The live foils on a coated quartz vessel, 290.4 mm across, have to be sealed in, together with their lead welds and the mounts of four sensors. Heights are from the vessel's flat underside: foil reaches 199.5 mm, two 2.4 mm leads are welded at 19.5 mm, two more under the floor at 51 and 116 mm radius, and two sensors sit on the wall at 181.5 mm with two in the floor's centre. The sensors' plates lie within 1.4 mm of their seats, and their bodies may stand out. Insulation of 300 mm bore slides over the whole, and a 40 mm wide slot in it passes the wall's sensors and leads. Vessel and acid press about 270 N through this layer onto a board. The foil runs at 256 °C, and briefly near 330 °C in a fault. We build 100 tanks a year.

It has to flow round foil, wires and odd-shaped sensors, then stay soft on glass. That points to liquid silicone of a heater grade, good for 300 °C and for 350 °C briefly.

I cast it in place. The vessel stands in a split form that closes on the leads and sensors, and degassed silicone rises from the bottom so that air leaves at the open top. The form sets the outside size, which takes up the glass's tolerance.

The layer is an even 3.5 mm. That buries the sensors' plates with silicone behind them, so they are held by shape, and leaves 1.3 mm to the insulation. It runs up to 230.5 mm, well past the foil. Behind each weld it closes round the lead. Under the floor the 270 N spreads to about 7 kPa, which soft silicone carries easily.

The model, in CadQuery:

```python
"""Heater jacket. Silicone that buries both foils, their lead welds, the thermocouples' lugs and the switches' brackets.

The origin is on the vessel's axis, 35.5 mm below its flat underside; z runs up to the mouth.
"""

from math import atan2, cos, pi, sin, sqrt, tan
import cadquery as cq


def pos(x=0, y=0, z=0):
    return cq.Location((x, y, z))


def turn_y(angle):
    return cq.Location((0, 0, 0), (0, 1, 0), angle)


def turn_z(angle):
    return cq.Location((0, 0, 0), (0, 0, 1), angle)


OUTLET_AT = 28
BORE, QUARTZ = 279.4, 5  # wall
QUARTZ_R = BORE / 2 + QUARTZ
FLOOR_Z, WELL_R, WELL_RIM_R, WELL_DEPTH = 35.5, 36, 42, 3
WELL_Z = FLOOR_Z - WELL_DEPTH
KNUCKLE = 22
BOND_T, JACKET_T, JACKET_TOP = 0.5, 4, 266  # both thicknesses count from the quartz
FOIL, TRACK, TAB_L = 0.1, 9.5, 10
FOIL_R, FLOOR_FOIL_Z = QUARTZ_R + BOND_T, FLOOR_Z - BOND_T - FOIL
LEG_H = 175
ELEMENT_Z = 60
END_GAP = 4
DEG_PER_MM = 180 / (pi * (FOIL_R + FOIL / 2))
RINGS = 6
FIRST_RING_R = 51
RING_PITCH = 13
RING_GAP = 40
RING_RADII = [FIRST_RING_R + i * RING_PITCH for i in range(RINGS)]
SENSOR_AT, LUG_X, SWITCH_X = 12, 9, -15
LUG_L, LUG_W, LUG_CORNER, CAP_D, WINDOW_PLAY = 18, 12, 4, 12, 0.5
WELL = turn_z(SENSOR_AT - OUTLET_AT) * pos(z=WELL_Z)
FLOOR_SENSOR, FLOOR_SWITCH = WELL * pos(x=LUG_X), WELL * pos(x=SWITCH_X)
SIDE_Z = ELEMENT_Z + LEG_H - 18
SIDE_ANGLE = 3.2
PAD_T = 0.3
SEAT = pos(FOIL_R + FOIL + PAD_T, 0, SIDE_Z) * turn_y(-90) * turn_z(180)
SIDE_SENSOR, SIDE_SWITCH = turn_z(-SIDE_ANGLE) * SEAT, turn_z(SIDE_ANGLE) * SEAT * turn_z(90)
LEAD_D = 2.4
WELD_LIFT, WELD_SLOPE, BURIED_L = 0.8, 15, 16  # a lead rises from its tab through the jacket
TAB_Y = (TAB_L - RING_GAP) / 2
WALL_WELDS = [turn_z(side * (END_GAP + TRACK) / 2 * DEG_PER_MM)
              * pos(FOIL_R + FOIL + WELD_LIFT, 0, ELEMENT_Z - TAB_L / 2) * turn_y(90 - WELD_SLOPE) for side in (1, -1)]
FLOOR_WELDS = [pos(sqrt(radius ** 2 - TAB_Y ** 2), TAB_Y, FLOOR_FOIL_Z - WELD_LIFT) * turn_y(WELD_SLOPE)
               for radius in (RING_RADII[0], RING_RADII[-1])]


def coated_crucible(thickness):
    """The crucible, filled up to the jacket's top, with an even coat on its outside."""
    slope = atan2(WELL_DEPTH, WELL_RIM_R - WELL_R)
    well_bend, rim_bend = 2 * QUARTZ, QUARTZ
    well_x, well_z = WELL_R - well_bend * tan(slope / 2), WELL_Z + well_bend  # centres of the bends
    rim_x, rim_z = WELL_RIM_R + rim_bend * tan(slope / 2), FLOOR_Z - rim_bend
    well_r, rim_r = well_bend + thickness, rim_bend - thickness
    return (
        cq.Workplane("XZ")
        .moveTo(0, JACKET_TOP)
        .lineTo(0, WELL_Z - thickness)
        .lineTo(well_x, WELL_Z - thickness)
        .tangentArcPoint((well_x + well_r * sin(slope), well_z - well_r * cos(slope)), relative=False)
        .lineTo(rim_x - rim_r * sin(slope), rim_z + rim_r * cos(slope))
        .tangentArcPoint((rim_x, FLOOR_Z - thickness), relative=False)
        .lineTo(QUARTZ_R - KNUCKLE, FLOOR_Z - thickness)
        .tangentArcPoint((QUARTZ_R + thickness, FLOOR_Z + KNUCKLE), relative=False)
        .lineTo(QUARTZ_R + thickness, JACKET_TOP)
        .close()
        .revolve(360, (0, 0, 0), (0, 1, 0))
    )


def sensor_windows():
    """Where the floor sensors touch the bare quartz."""
    switch_window = cq.Workplane(origin=(SWITCH_X, 0, 0)).circle(CAP_D / 2 + WINDOW_PLAY).extrude(-BOND_T)
    return (
        cq.Workplane(origin=(LUG_X, 0, -BOND_T))
        .box(LUG_L + 2 * WINDOW_PLAY, LUG_W + 2 * WINDOW_PLAY, BOND_T, centered=(True, True, False))
        .edges("|Z").fillet(LUG_CORNER + WINDOW_PLAY)
        .union(switch_window)
        .val().moved(WELL)
    )


def buried_lead():
    """The length of a heater lead that the jacket grips behind its weld."""
    return cq.Workplane("YZ").circle(LEAD_D / 2).extrude(BURIED_L).val()


def make_thermocouple():
    """A copper lug that bears with z = 0; the junction is crimped in the barrel behind it."""
    barrel = cq.Workplane("YZ", origin=(2, 0, -3.5)).slot2D(6, 4, 90).extrude(6)
    return (
        cq.Workplane(origin=(0, 0, -1))
        .box(LUG_L, LUG_W, 1, centered=(True, True, False))
        .edges("|Z").fillet(LUG_CORNER)
        .cut(cq.Workplane(origin=(-3, 0, 0)).circle(3.2).extrude(-1))
        .union(barrel)
        .val()
    )


def make_snap_switch():
    bracket = (
        cq.Workplane(origin=(0, 0, -1))
        .slot2D(30, 14, 90)
        .extrude(-0.4)
        .cut(cq.Workplane(origin=(0, 0, -1)).pushPoints([(0, -12), (0, 12)]).circle(1.75).extrude(-0.4))
    )
    return (
        cq.Workplane()
        .circle(CAP_D / 2)
        .extrude(-4)
        .union(bracket)
        .union(cq.Workplane(origin=(0, 0, -4)).circle(8).extrude(-8))
        .union(cq.Workplane(origin=(0, 0, -11)).box(4.8, 30, 0.5))
        .val()
    )


jacket = coated_crucible(JACKET_T).cut(coated_crucible(BOND_T)).union(sensor_windows())
for place in (FLOOR_SENSOR, SIDE_SENSOR):  # the imprint of the thin foils, and of the mica between foil and wall sensors, is left out
    jacket = jacket.cut(make_thermocouple().moved(place))
for place in (FLOOR_SWITCH, SIDE_SWITCH):
    jacket = jacket.cut(make_snap_switch().moved(place))
for place in (*WALL_WELDS, *FLOOR_WELDS):
    jacket = jacket.cut(buried_lead().moved(place))

result = jacket
```
